Eight UV-C lamps stand round a mast. This part crowns the mast, steadies the lamps' upper ends and carries the cap. Build rate: 300 a year.

Datum: mast axis, angles from the robot's left, y aft.

- Mast end: four M8 screws from above, radius 66, at 22.5° and every 90°; inside 134 across flats.
- Lamps: radius 116, every 45° from 0°. Each is in a 25 mm quartz tube whose end wears a silicone ring, 29 mm body and 33 mm flange, seated from above.
- Hold-down yokes: four M5, radius 107.2, at 67.5° and every 90°.
- Cap: inner radius 137; four M4 from below, radius 124, at 22.5° and every 90°.
- Camera bracket on top: M4 at (±25, −7).

Ceilings are low: a lamp may rise only 26 mm and must then leave sideways. Air (20 cm² or more) and a cable bundle pass from mast to cap. A hand may push the cap with 130 N. Strong UV-C.

Strong UV-C ages most plastics, so this is aluminium 5052, laser-cut from 5 mm sheet and left bare. The sheet is thick enough to tap M5 for the yokes and M4 for the camera. A 130 N push goes straight into the four mast screws.

The lamp seats are 29 mm holes, each open to the rim through a gate 26 mm wide. The 25 mm quartz tube passes through it. The 29 mm ring does not, so a lamp that is seated cannot fall out sideways. Raised by 26 mm, its ring is above the plate and the tube can go.

The disc has a radius of 135.5 mm, which leaves the cap 1.5 mm all round. Within the mast's bore, a 66 × 22 mm slot in front and two 24 mm holes behind pass the air, together about 23 cm². A 30 mm hole between the two takes the cables in a grommet.

CAD program (build123d, mm):

```python
"""Upper lamp plate."""

import math
from build123d import *

SIDES = (1, -1)  # the robot's left (+x), then its right
CLEAR = {3: 3.4, 4: 4.5, 5: 5.5, 6: 6.6, 8: 9, 10: 11}  # ISO 273, medium
GROMMET_HOLE = 30
LAMPS = 8
LAMP_R = 116
SLEEVE_D = 25
LAMP_STEP = 360 / LAMPS
LAMP_PLATE_T = 5
UPPER_PLATE_R = 135.5
UPPER_PLATE_Z = 1580
TOWER_TOP = UPPER_PLATE_Z + LAMP_PLATE_T
LAMP_GATE = SLEEVE_D + 1
PORT_R = 66
RING_D = 29
RING_FITTED = 1.6
COVER_SCREW_R = 124
RETAINER_SCREW_R = LAMP_R * math.cos(math.pi / LAMPS)
AIR_SLOT, AIR_SLOT_Y, AIR_HOLE_D, AIR_HOLE_X = (66, 22), -39, 24, 38  # from the mast into the cap
CAMERA_SCREWS = 50
CAMERA_FOOT_Y = -7
CAMERA_HOLE_Y = 22


def corners(dx, dy, x=0, y=0):
    """A rectangular hole pattern; a span of 0 gives a pair."""
    return sorted({(x + a * dx / 2, y + b * dy / 2) for a in SIDES for b in SIDES})


def circle_of(r, count, start=0):
    return [(r * math.cos(a), r * math.sin(a)) for a in (math.radians(start + 360 * k / count) for k in range(count))]


def pegs(points, d, z0, z1, plane=Plane.XY, mode=Mode.ADD):
    with BuildSketch(plane.offset(z0)) as circles:
        with Locations(*points):
            Circle(d / 2)
    extrude(circles.sketch, amount=z1 - z0, dir=plane.z_dir, mode=mode)


def holes(points, d, z0, z1, plane=Plane.XY):
    pegs(points, d, z0, z1, plane, Mode.SUBTRACT)


def pad(w, h, z0, z1, r=0, at=((0, 0),), plane=Plane.XY, mode=Mode.ADD):
    with BuildSketch(plane.offset(z0)) as outline:
        with Locations(*at):
            RectangleRounded(w, h, r) if r else Rectangle(w, h)
    extrude(outline.sketch, amount=z1 - z0, dir=plane.z_dir, mode=mode)


def pocket(w, h, z0, z1, r=0, at=((0, 0),), plane=Plane.XY):
    pad(w, h, z0, z1, r, at, plane, Mode.SUBTRACT)


CAP_SCREWS = circle_of(COVER_SCREW_R, 4, LAMP_STEP / 2)


def spot(place, x, y, z=0):
    """A point of a placed piece, in the robot's frame."""
    return tuple((place * Pos(x, y, z)).position)


MAST_PORTS = circle_of(PORT_R, 4, LAMP_STEP / 2)
RETAINER_PLACES = [Rot(0, 0, LAMP_STEP * (k + 1.5)) * Pos(RETAINER_SCREW_R, 0, TOWER_TOP + RING_FITTED) for k in range(0, LAMPS, 2)]
RETAINER_SCREWS = [spot(place, 0, 0)[:2] for place in RETAINER_PLACES]
CAMERA_FEET = corners(CAMERA_SCREWS, 0, 0, CAMERA_FOOT_Y)


def lamp_plate(r):
    pegs([(0, 0)], 2 * r, 0, LAMP_PLATE_T)
    holes(circle_of(LAMP_R, LAMPS), RING_D, 0, LAMP_PLATE_T)


with BuildPart() as part:
    lamp_plate(UPPER_PLATE_R)
    with BuildSketch():
        with PolarLocations(LAMP_R, LAMPS):
            Rectangle(RING_D, LAMP_GATE, align=(Align.MIN, Align.CENTER))
    extrude(amount=LAMP_PLATE_T, mode=Mode.SUBTRACT)
    pocket(*AIR_SLOT, 0, LAMP_PLATE_T, 10, [(0, AIR_SLOT_Y)])
    holes(corners(2 * AIR_HOLE_X, 0, 0, CAMERA_HOLE_Y), AIR_HOLE_D, 0, LAMP_PLATE_T)
    holes(MAST_PORTS, CLEAR[8], 0, LAMP_PLATE_T)
    holes(RETAINER_SCREWS, 5, 0, LAMP_PLATE_T)
    holes(CAMERA_FEET, 4, 0, LAMP_PLATE_T)
    holes(CAP_SCREWS, CLEAR[4], 0, LAMP_PLATE_T)
    holes([(0, CAMERA_HOLE_Y)], GROMMET_HOLE, 0, LAMP_PLATE_T)

result = part.part
```
